The doors of a control cabinet are flat steel sheets, 1.5 mm thick, 625 mm wide and 803 mm high. They drum and bow when pushed. Two stiffeners per door should cure this.

- Each lies upright against the door's inner face, 118 or 538 mm from the latch edge.
- The door closes against a stop frame, which leaves 670 mm of clear height at the shorter place.
- Wiring behind the door leaves 20 mm of depth.
- A hand pushing with 50 N at mid-height should move one stiffener by no more than 2 mm, taken as held at its ends.
- It must not show from outside, and is coated together with the door.
- Two doors per cabinet and 150 cabinets make 600 a year.

Depth gives stiffness, and 20 mm is available. A U-channel of 1.5 mm DC01 uses 14 mm of it: 34 mm wide, 640 mm long, with two bends of 1.5 mm inside radius. It stays 6 mm clear of the wiring and fits between the stops.

The flat web lies on the door and gives a broad face for spot welds, which leave the outside nearly unmarked. The flanges point into the cabinet.

Its second moment is about 1,560 mm⁴; a 300 mm strip of the door has 300 × 1.5³ ÷ 12 = 84. Under 50 N at mid-length the channel alone gives 50 × 640³ ÷ (48 × 210,000 × 1,560) = 0.8 mm, against 2 allowed.

A flat bar on edge, 14 mm deep, would have to be 7 mm thick to be as stiff, and is hard to weld without marking the door. The channel has no holes and no hand, so one piece suits all four places.

The model, in build123d:

```python
"""Door rib."""

from build123d import *

class Sizes:
    """A list of named sizes."""

    def __init__(self, **sizes):
        self.__dict__.update(sizes)


SHEET = 1.5
RIB_L = 640


def bent_section(path, thickness, radius):
    """The section of a bent sheet: one face runs along path, the metal lies to its left, and radius is inside each bend."""
    points = [Vector(*p) for p in path]
    ways = [(b - a).normalized() for a, b in zip(points, points[1:])]
    lefts = [Vector(-w.Y, w.X) for w in ways]
    far = [p + (a + b) * (thickness / (1 + a.dot(b))) for p, a, b in zip(points, lefts[:1] + lefts, lefts + lefts[-1:])]
    with BuildSketch() as sketch:
        Polygon(*points, *far[::-1], align=None)
        for near, other, a, b in zip(points[1:], far[1:], ways, ways[1:]):
            inner, outer = (other, near) if a.cross(b).Z > 0 else (near, other)
            fillet(sketch.vertices().sort_by_distance(inner)[0], radius)
            fillet(sketch.vertices().sort_by_distance(outer)[0], radius + thickness)
    return sketch.sketch.face()


def sheet_face(sheet, at=0):
    return sheet.plane.offset(at) * bent_section(sheet.path, sheet.t, sheet.r)


RIB_SHEET = Sizes(plane=Plane.XY, t=SHEET, r=SHEET, path=[(-17, 14), (-17, 0), (17, 0), (17, 14)])

with BuildPart() as rib:
    extrude(sheet_face(RIB_SHEET), RIB_L / 2, both=True)

result = rib.part
```
